In each of a drone's two booms, a motor controller of 96 × 24 × 48 mm, 120 mm long over its ears, rides on a heat sink that closes an opening in the boom's underside, and a mount is needed to hold the sink, 80 a year. With the middle of the sink's upper face as datum and x along it, the sink is 180 × 38 mm with a 3 mm base and two M4 × 12 screws from below at x ±78; two boom spars stand upright 29.2 mm apart, and at both ends the boom's skin runs some 15 mm below the datum. The unit weighs about 0.5 kg, sees 5.7 g, runs warm and is taken out for service, and the bay's ends must be shut against spray.

The mount joins straight spars, a sloping sink and a curved skin, and only 80 are needed a year. Printed PA12 takes that shape without a tool.

It is 29 mm wide and bonded between the spars. In the middle an opening of 132 × 25 mm lets the controller pass with its ears, so sink and controller come out together. That leaves side strips only 2 mm thick. They are 12 mm high, which gives the glue its area, and the spars behind them carry the load.

Beyond the sink, each end drops to the skin as a wall about 11 mm thick and closes the bay. It keeps 1 mm off the sink's end.

The weight is small: 0.5 kg at 5.7 g is 28 N on two screws. Repeated service is harder on nylon, so each screw gets a metal M4 insert, 8 mm long, in a boss 11 mm across and 10 mm high.

CAD program (FreeCAD, mm):

```python
"""Front sink frame."""

import math
import FreeCAD as App
import Part
from FreeCAD import Vector

BOND = 0.1  # adhesive line between cut faces
SKIN_BOND = 0.16
DRAFT = math.tan(math.radians(2))  # of the belly and the booms' crests
BOOM_WALL = 1.6
BOOM = [  # x, half width, underside, top
    (15, 0, 450, 450), (30, 14, 433, 468), (90, 21, 419, 485), (210, 24, 408, 497), (300, 24, 396, 503), (400, 24, 367, 508), (484, 24, 348, 512),
    (560, 24, 361, 515), (660, 24, 388, 518), (800, 24, 416, 521), (1000, 24, 433, 522), (1240, 24, 435, 520), (1480, 24, 424, 514), (1680, 24, 404, 508),
    (1765, 24, 392, 505), (1842, 24, 382, 503), (1920, 24, 393, 501), (2010, 23, 426, 498), (2110, 21, 449, 493), (2185, 14, 463, 487), (2210, 0, 476, 476)]
BOOM_FULL = 3
BOOM_SPAR = (1.6, 14.6, 80, 2140)  # one of two plates: thickness, y of its inner face, from x to x
BETWEEN_SPARS = 2 * (BOOM_SPAR[1] - BOND)
SINKS = ((709, 414, 12), (1617, 427, -6))  # x, z and slope of the controllers' seats, in the rotors' wash
SINK, SINK_SCREWS = (180, 38, 3), 156  # length, width, base; pitch
SINK_BOSS = 10
SINK_RAIL = 12
EAR = (12, 3)  # length, thickness
ESC = (96, 24, 48)


def through(rows, at):
    """The values at a station, on a smooth curve through the rows that never overshoots them."""
    k = max(0, min(len(rows) - 2, sum(row[0] <= at for row in rows) - 1))
    step = rows[k + 1][0] - rows[k][0]
    t, values = (at - rows[k][0]) / step, []
    for i in range(1, len(rows[0])):
        spans = [(rows[j + 1][0] - rows[j][0], rows[j + 1][i] - rows[j][i]) for j in (max(k - 1, 0), k, min(k + 1, len(rows) - 2))]
        p, q = (3 * (g + h) / ((2 * h + g) * g / a + (h + 2 * g) * h / b) if a * b > 0 else 0 for (g, a), (h, b) in zip(spans, spans[1:]))
        values.append((1 + 2 * t) * (1 - t) ** 2 * rows[k][i] + t * t * (3 - 2 * t) * rows[k + 1][i] + step * t * (1 - t) * ((1 - t) * p - t * q))
    return values


def spaced(a, b, count):
    return [a + (b - a) * k / count for k in range(count + 1)]


def block(xs, ys, zs):
    return Part.makeBox(xs[1] - xs[0], ys[1] - ys[0], zs[1] - zs[0], Vector(xs[0], ys[0], zs[0]))


def closed_spline(points):
    """A smooth loop: the curve laps itself at both ends and is trimmed to one turn."""
    count, lap = len(points), 8
    curve = Part.BSplineCurve()
    curve.interpolate(Points=points[-lap:] + points + points[:lap + 1],
                      Parameters=[float(k) for k in range(-lap, count + lap + 1)])
    curve.segment(0.0, float(count))
    return curve.toShape()


def moved(point, station, u, depth):
    """A section's point, moved to its left by depth as measured square to the surface."""
    at, drop, n, m = station, 0, 0, 0
    for _ in range(3 if depth else 0):
        (a, b), (c, d), (e, f), (g, h) = point(at, u - 1e-4), point(at, u + 1e-4), point(at - 0.1, u), point(at + 0.1, u)
        n, m = ((b - d) / math.hypot(c - a, d - b), (c - a) / math.hypot(c - a, d - b))
        slope = ((g - e) * n + (h - f) * m) / 0.2
        drop = depth / math.hypot(1, slope)
        at = station + slope * drop
    a, b = point(at, u)
    return a + n * drop, b + m * drop


def oval(half, low, waist, high, full, drafts, turn):
    """A point (y, z) of a fuselage or boom section; turn counts from the port side, through the belly."""
    c, s = -math.cos(turn * math.tau), -math.sin(turn * math.tau)
    power = full[s < 0]
    r = (abs(c) ** power + abs(s) ** power) ** (-1 / power)
    y = half * r * c
    return y, waist + r * s * ((high - waist if s > 0 else waist - low) - drafts[s < 0] * abs(y))


def opened(x):
    return math.acos(1 - 2 * (x - BOOM[0][0]) / (BOOM[-1][0] - BOOM[0][0]))


def boom_section(x):
    half, low, high = through([(opened(row[0]), *row[1:]) for row in BOOM], opened(x))
    return half, low, (low + high) / 2, high, (BOOM_FULL, BOOM_FULL), (DRAFT, DRAFT)


def girth(section, x, depth, turns):
    return [Vector(x, *moved(lambda at, turn: oval(*section(at), turn), x, turn, depth)) for turn in turns]


def whole_body(section, places, depth=0.0):
    """A length of the fuselage or a boom, depth under its surface."""
    sections = [Part.Wire([closed_spline(girth(section, x, depth, spaced(0.25, 1.25, 48)[:-1]))]) for x in places]
    return Part.makeLoft(sections, True, False, False, 8)


def boom_length(front, rear, depth=0.0):
    return whole_body(boom_section, [BOOM[0][0] + (BOOM[-1][0] - BOOM[0][0]) * (1 - math.cos(t)) / 2 for t in spaced(opened(front), opened(rear), 14)], depth)


def sink_frame(x, z, slope):
    """Bonded between the spars, it closes the ends of a controller's bay and takes the sink's screws"""
    # The middle of the heat sink's upper face, in the boom
    place = App.Placement(Vector(x, 0, z), App.Rotation(Vector(0, 1, 0), -slope))
    length = SINK[0] + 24
    body = boom_length(x - length / 2 - 15, x + length / 2 + 15, BOOM_WALL + SKIN_BOND)
    body = body.transformed(place.inverse().toMatrix())

    frame = block((-length / 2, length / 2), (-BETWEEN_SPARS / 2, BETWEEN_SPARS / 2), (-30, SINK_RAIL))
    sink_length, bay_length, bay_width = SINK[0] + 2, ESC[0] + 2 * EAR[0] + 12, ESC[1] + 1
    frame = frame.cut(block((-sink_length / 2, sink_length / 2), (-SINK[1] / 2, SINK[1] / 2), (-30, 0)))
    frame = frame.cut(block((-bay_length / 2, bay_length / 2), (-bay_width / 2, bay_width / 2), (-SINK_RAIL, SINK_RAIL)))
    frame = frame.cut(block((-length / 2, length / 2), (-bay_width / 2, bay_width / 2), (SINK_BOSS / 2, SINK_BOSS / 2 + SINK_RAIL)))
    for at in (-SINK_SCREWS / 2, SINK_SCREWS / 2):
        frame = frame.fuse(Part.makeCylinder(5.5, SINK_BOSS, Vector(at, 0, 0)))
        frame = frame.cut(Part.makeCylinder(2.1, SINK_BOSS, Vector(at, 0, 0)))
        frame = frame.cut(Part.makeCylinder(2.5, 8, Vector(at, 0, SINK_BOSS - 8)))
    return frame.removeSplitter().common(body)


result = sink_frame(*SINKS[0])
Part.show(result)
```
